- Cushions the wearer's back against the hard back plate of a motion capture harness, one on each side of the spine.
- Datum: the plate's centreline and the lower edge of its middle window.
- The window is 34 mm wide and 96 high. Beside it the plate reaches 52 mm from the centreline.
- The plate is flat from 50 mm below the datum upwards. Rivet heads 5 mm across stand 45 mm out and 131 up. On the wearer's left, the head of a lead clip's countersunk screw lies flush, 26 mm out and 34 up.
- The vertebrae must touch nothing.
- Pressure comes from a hand-tight chest strap, taken as 20 N on each pad, for an hour at a time, through a shirt that may be damp.
- Four a year.

The long muscles beside the spine can carry pressure, and the vertebrae can't, so the pad is a tall, narrow strip: 28 × 140 mm.

Set with its middle 36 mm from the centreline, it runs from 22 to 50. That leaves 5 mm to the window, 2 mm to the plate's edge, and a 44 mm channel for the spine between the pair. Its top ends 4 mm short of the rivet heads.

At 20 N over 38 cm² the pressure is about 5 kPa. Open-cell upholstery foam would lose about half its height under that, and soak up sweat from a damp shirt, so the pad needs a soft closed-cell foam, such as EVA, 8 mm thick. The corners are rounded to 12 mm, so that no point digs in or starts to peel. It is a plain flat shape, laser-cut from sheet foam and glued on; the same piece fits either side. The left one hides the lead clip's screw, so that is tightened first.

CAD program (CadQuery, mm):

```python
"""Back pad. The origin is its own middle, 36 out from the plate's centreline and 54 above the window's lower edge; y is up, and z runs through the foam."""

import cadquery as cq

BACK_PAD = (28, 140, 8)


def pad(width, height, thick):
    return cq.Workplane("XY").box(width, height, thick).edges("|Z").fillet(12)


result = pad(*BACK_PAD)
```
